- Function: close a loaded quartz ampoule, and give the way through which it is pumped out and then sealed for good.
- Datum: the ampoule's open rim, 115 mm outside and 109 mm inside. The joint must be gas-tight and stand the furnace.
- The crucible inside ends 20 mm below the rim.
- The customer's pump line takes a 14 mm tube. After sealing, a stub may remain.
- An operator lifts the sealed ampoule in under the raised furnace. At the highest point of that move, 72 mm are free above the rim, and the stub must fit in as well.
- Load: vacuum inside with 1 bar outside, at room temperature. At 1,238 °C, arsenic vapour at about 0.9 bar nearly balances this.
- The inside must stay clean enough for semiconductor crystals.
- 40 a year.

The cap is quartz glass like the ampoule, so the two fuse rim to rim and expand alike. It is formed from tube on the glass lathe and annealed.

- **Rim:** 115 x 109 mm, to match the ampoule. The 3 mm wall continues through dome and stem.
- **Dome:** 45 mm high with a 35 mm corner radius. A flat end would see 0.75 x 0.1 MPa x (54.5 / 3)² = 25 MPa in bending, too much for glass that is commonly held to about 7 MPa. The dome leaves only the middle flat, out to 22.5 mm radius: 0.75 x 0.1 x (22.5 / 3)² = 4 MPa, taken as a clamped plate without its stem. This is to be tested under vacuum.
- **Stem:** 14 mm outside for the pump line, 8 mm bore, with a 4 mm radius at its root. It is supplied long and open, and melted shut after pumping.
- **Height:** with an 18 mm stub the cap stands 63 mm high, which leaves 9 mm under the furnace.

The model, in CadQuery:

```python
"""Ampoule cap. Fused rim to rim on the loaded ampoule, which is then baked and pumped through the stem; drawn with the stem tipped off."""

import cadquery as cq

AMPOULE_R = 57.5
QUARTZ_WALL = 3
CAP_H, CAP_CORNER, STEM_R, STEM_L, STEM_ROOT = 45, 35, 7, 18, 4


def cap_body(wall):
    """Dome and pump stem, so far inside the outer face, as a solid of revolution."""
    barrel, stem, crown, tip = AMPOULE_R - wall, STEM_R - wall, CAP_H - wall, CAP_H + STEM_L - wall
    corner, root, tip_round = CAP_CORNER - wall, STEM_ROOT + wall, stem - 1
    return (
        cq.Workplane("XZ")
        .lineTo(barrel, 0)
        .lineTo(barrel, crown - corner)
        .tangentArcPoint((barrel - corner, crown), relative=False)
        .lineTo(stem + root, crown)
        .tangentArcPoint((stem, crown + root), relative=False)
        .lineTo(stem, tip - tip_round)
        .tangentArcPoint((stem - tip_round, tip), relative=False)
        .lineTo(0, tip)
        .close()
        .revolve(360, (0, 0, 0), (0, 1, 0))
    )


result = cap_body(0).cut(cap_body(QUARTZ_WALL))
```
